Needed: 40,000 a year of the piece that carries a wheel's gearmotor in the side of a robot mower and seals it against mud and hose jets. Measure outward from the gearbox face, on the shaft's axis, in mm.

- Gearbox: 36 across, pilot 14 x 2, four M3 on a 26 circle, 8 mm shaft. An O-ring of 4.5 x 1 seals each screw.
- Bearing: 688, 8 x 16 x 5, pressed in before the motor is fitted.
- Shaft seal: 8 x 16 x 5, outside the bearing.
- Housing: a 38 bore, its pad face at 9; four 3.5 screws at ±27 by ±14; a 40 x 2 O-ring.
- The wheel's hub, 22 across, turns from 18 outward.

The wheel presses with up to 30 N at 35, more over kerbs, and the motor twists with up to 4.5 N m.

Four fits share one axis: gearbox pilot, bearing, seal and housing bore. One moulding in PA6-GF30 holds them all and is stiff enough for the wheel's load, which acts 26.5 mm outside the bearing's middle.

A moulded bore can't be trusted for a bearing, so the common seat of bearing and seal is bored after moulding to 15.95 mm, a 0.05 press. The bearing goes into the bare mount, backed by a shoulder 6 mm from the gearbox.

The body is a cup with a 3 mm floor on the gearbox and a 37.8 mm spigot in the housing's bore. Its flange lands on the pad. A groove 1.5 mm deep under the flange squeezes the 2 mm O-ring by a quarter. The central hub ends at 17 mm, 1 mm short of the turning wheel hub. The floor's corner radius is left out round the four M3 heads, so that they sit flat.

CAD program (CadQuery, mm):

```python
"""Motor mount. stock: what is left on each side of the bearing's seat for boring."""

import math
import cadquery as cq

WALL = 3
CORNER_R = WALL / 2
SCREW_SEAL_D = 6.8
SCREW_SEAL_DEPTH = 0.8
CLEAR = {2.2: 2.6, 2.9: 3.4, 3: 3.4, 3.5: 4.1, 4: 4.5, 4.2: 4.9, 6: 6.6}
GEARBOX_X = 113
GEARBOX_PCD = 26
PAD_X, PAD_BORE, MOUNT_SCREWS, BEARING_Z, BEARING_SEAT, LIP_Z = 122, 38, (27, 14), 6, 15.95, 11.5


def tan(degrees):
    return math.tan(math.radians(degrees))


def section(*points):
    """A half section (radius, z), revolved."""
    return cq.Workplane("XZ").polyline(points).close().revolve()


def level(z):
    """A workplane at that height."""
    return cq.Workplane("XY", origin=(0, 0, z))


def screws(z):
    """The places of the gearbox's screws at that height."""
    return level(z).polarArray(GEARBOX_PCD / 2, 45, 360, 4)


stock = 0.0

pad, r, seat = PAD_X - GEARBOX_X, PAD_BORE / 2, BEARING_SEAT / 2
hub = level(WALL).circle(10.1).extrude(LIP_Z + 5.5 - WALL, taper=0.6)

plate = cq.Sketch().rect(2 * MOUNT_SCREWS[0] + 12, 49).vertices().fillet(12)
mount = level(pad).placeSketch(plate).extrude(WALL, taper=1)
mount = mount.union(
    section((0, 0), (r - 0.7, 0), (r - 0.2, 0.6), (r - 0.1, pad), (r - 0.1, pad + 1), (0, pad + 1))
)
mount = mount.cut(
    section((0, WALL), (r - 2.5 - (pad + 1) * tan(1), WALL), (r - 2.5, pad + WALL + 1), (0, pad + WALL + 1))
)
mount = mount.union(hub)

# The floor runs into wall and hub by a radius, which is left out round each screw's head
mount = mount.edges(cq.selectors.BoxSelector((-r, -r, WALL - 0.1), (r, r, WALL + 0.1))).fillet(CORNER_R)
mount = mount.cut(screws(WALL).circle(3.2).extrude(CORNER_R + 0.5, taper=-1).cut(hub))

# Seats for the 688 bearing, the 8 x 16 x 5 lip seal, the gearbox's pilot and a 40 x 2 O-ring
mount = mount.cut(
    section(
        (0, -1),
        (7.03, -1),
        (7.13, BEARING_Z),
        (seat - stock, BEARING_Z),
        (seat - 0.7 * stock, LIP_Z + 5 - 0.8 * stock),
        (8.5, LIP_Z + 5.6),
        (0, LIP_Z + 5.6),
    )
)
groove = (
    cq.Workplane("XZ")
    .moveTo(r - 0.1, pad)
    .lineTo(22.3, pad)
    .lineTo(22.3, pad + 0.5)
    .tangentArcPoint((21.3, pad + 1.5), relative=False)
    .lineTo(r + 0.9, pad + 1.5)
    .tangentArcPoint((r - 0.1, pad + 0.5), relative=False)
    .close()
    .revolve()
)
mount = mount.cut(groove)

mount = mount.cut(screws(-1).circle(CLEAR[3] / 2).extrude(WALL + 1.1))
mount = mount.cut(screws(-1).circle(SCREW_SEAL_D / 2).extrude(1 + SCREW_SEAL_DEPTH))
mount = mount.cut(
    level(pad - 1)
    .rarray(2 * MOUNT_SCREWS[0], 2 * MOUNT_SCREWS[1], 2, 2)
    .circle(CLEAR[3.5] / 2)
    .extrude(5)
)

result = mount
```
